In the gear train of a small walking toy, two identical gears each pass motion from a fast pinion to a slower wheel. Each spins on a fixed 2 mm steel pin, in silicone grease. Every mesh reduces 3.2 to 1 at 10.8 mm between centres, with module 0.5 and 20° teeth. The driving pinion has 10 teeth and the driven wheel 32.

Measured down from an upper datum, the driving pinion covers at least 0 to 2.9 mm and the driven wheel lies from 3.1 to 5.6 mm. Fixed faces stand 0.15 mm above the datum and 6.15 mm below it. The faster gear turns at 2,840 rpm. When the toy's clutch slips, the driven wheel loads the slower gear's teeth with 7 N. The yearly need is 200,000.

Both meshes need a 32-tooth wheel and a 10-tooth pinion, so one moulding carries both and no joint has to pass the torque. Acetal runs well on a steel pin in grease, and the 2.1 mm bore leaves 0.1 mm of play.

The wheel is 2.5 mm wide and the pinion 3.5 mm, so the pinion covers the whole driven wheel despite end play. At 7 N its teeth see about 7/(2.5 × 0.5 × 0.3) = 19 MPa, and only while the clutch slips.

Ten plain teeth would be undercut at the root, so the pinion's profile is shifted outward by 0.4 modules. That also leaves 1 mm of wall between bore and root. The wheel's teeth are slightly long, 17.2 mm over the tips, to stay engaged across the play. The mould parts between wheel and pinion, so each set of teeth lies in one half.

The part in CadQuery (millimetres):

```python
"""Idler gear."""

import math
import cadquery as cq

PIN = 2
PINION = 10
WHEEL = 32
SHIFT = 0.4
FINE = 0.5
WHEEL_WIDE = 2.5
PINION_WIDE = 3.5


def polar(r, angle):
    return r * math.cos(math.radians(angle)), r * math.sin(math.radians(angle))


def slope(angle):
    return math.tan(math.radians(angle))


def tooth_outline(plane, module, teeth):
    """Involute teeth of 20 degrees, the first along X; pinions are shifted against undercut, and long wheel teeth outlast the play."""
    shift = SHIFT if teeth == PINION else 0
    base = module * teeth / 2 * math.cos(math.radians(20))
    root, tip = module * (teeth / 2 - 1.25 + shift), module * (teeth / 2 + (1.3 if shift else 1.2))

    def involute(r):
        angle = math.acos(min(base / r, 1))
        return math.tan(angle) - angle

    def half(r):
        return math.degrees((math.pi / 2 + 2 * shift * slope(20)) / teeth + involute(module * teeth / 2) - involute(r))

    low = max(base, root + 0.3 * module)
    radii = (low, (low + tip) / 2, tip)
    outline = plane.moveTo(*polar(root, -half(low)))
    for k in range(teeth):
        turn = k * 360 / teeth
        rising, falling = ([polar(r, turn + way * half(r)) for r in radii[::-way]] for way in (-1, 1))
        end, after = polar(root, turn + half(low)), polar(root, turn + 360 / teeth - half(low))
        outline = (
            outline.lineTo(*rising[0])
            .threePointArc(rising[1], rising[2])
            .lineTo(*falling[0])
            .threePointArc(falling[1], falling[2])
            .lineTo(*end)
        )
        if k < teeth - 1:
            outline = outline.lineTo(*after)
    return outline.close()


def teeth(module, count, z0, z1):
    return tooth_outline(cq.Workplane("XY", origin=(0, 0, z0)), module, count).extrude(z1 - z0)


module = FINE
wide = PINION_WIDE

gear = (
    teeth(FINE, WHEEL, -WHEEL_WIDE, 0)
    .union(teeth(module, PINION, -WHEEL_WIDE - wide, -WHEEL_WIDE))
    .faces(">Z")
    .workplane(origin=(0, 0, 0))
    .hole(PIN + 0.1)
)

result = gear
```
